A pinion lifts a microscope's focus carriage through this part. The origin is on the pinion's axis, level with the carriage's vertical seating face; y runs away from the pinion, z up. Sizes in mm, with the carriage 0.1 above the bottom of its travel.
- Pinion: steel, module 0.5, 20 teeth, 20°, reaching from 0.5 behind the seating face to 10.5 in front.
- Carriage: its face begins at y 10 and has M3 threads at y 15, z -11 and 1.5.
- The pinion's sleeve has a window 12 wide, from 1 behind the face to 11 in front.
- An optics block stands at y 24.
- The carriage rises 10.5 from there and weighs 15 N. Forced against a stop, the drive puts 157 N on the teeth.
- Castings and bores vary, so the depth of mesh must be adjustable at assembly.
- 1,000 a year.

The rack has to reach from the pinion, past the carriage's edge, to two screws. It is therefore a block 22 mm long, 15 mm deep and 10 mm wide, sawn from flat brass bar, with teeth milled along one edge. Brass cuts cleanly and runs well on the steel pinion.

The width leaves 1 mm on each side in the sleeve's window, and the pinion covers all of it. When forced, the teeth see 157/(10 x 0.5 x 0.48) = 65 MPa by the Lewis formula, which this brass bears.

Over the stroke the point of mesh moves 10.6 mm along the rack. The toothed length goes 5.2 mm beyond it at one end and 6.2 mm at the other, so the pinion never runs on a last tooth.

The two screw holes lie 10 mm behind the pitch line and 12.5 mm apart. They are 3.4 mm for M3, so the rack can be pushed 0.2 mm either way to set the mesh before the screws are tightened.

The model, in OpenSCAD:

```openscad
// Focus rack. x runs up, as the brief's z does, from the height of the pinion's axis.
// y runs towards the pinion, from the pitch line 5 mm off its axis; z runs out from the carriage's seating face.

$fn = 96;

CLEAR_3 = 3.4;  // clearance hole for an M3 screw

FOCUS_M = 0.5;
RACK_W = 10;
FOCUS_RACK_SPAN = [-15.7, 6.3];
FOCUS_RACK_SCREWS = [[-11, -10], [1.5, -10]];
BACKLASH = 0.03;


module block(x0, x1, y0, y1) {
    translate([x0, y0]) square([x1 - x0, y1 - y0]);
}

module holes(places, d) {
    for (p = places) translate(p) circle(d = d);
}

// Rack teeth that point to +y from the pitch line y = 0, with a gap at x = 0.
module rack_gaps(m, span) {
    pitch = PI * m;
    slope = tan(20);
    half = pitch / 4 + BACKLASH / 2;
    for (k = [round(span[0] / pitch) : round(span[1] / pitch)])
        translate([k * pitch, 0])
            polygon([for (c = [[-1, -1.25], [1, -1.25], [1, 1.25], [-1, 1.25]])
                [c[0] * (half + c[1] * m * slope), c[1] * m]]);
}


linear_extrude(RACK_W)
    difference() {
        block(FOCUS_RACK_SPAN[0], FOCUS_RACK_SPAN[1], -14.5, FOCUS_M);
        rack_gaps(FOCUS_M, FOCUS_RACK_SPAN);
        holes(FOCUS_RACK_SCREWS, CLEAR_3);
    }
```
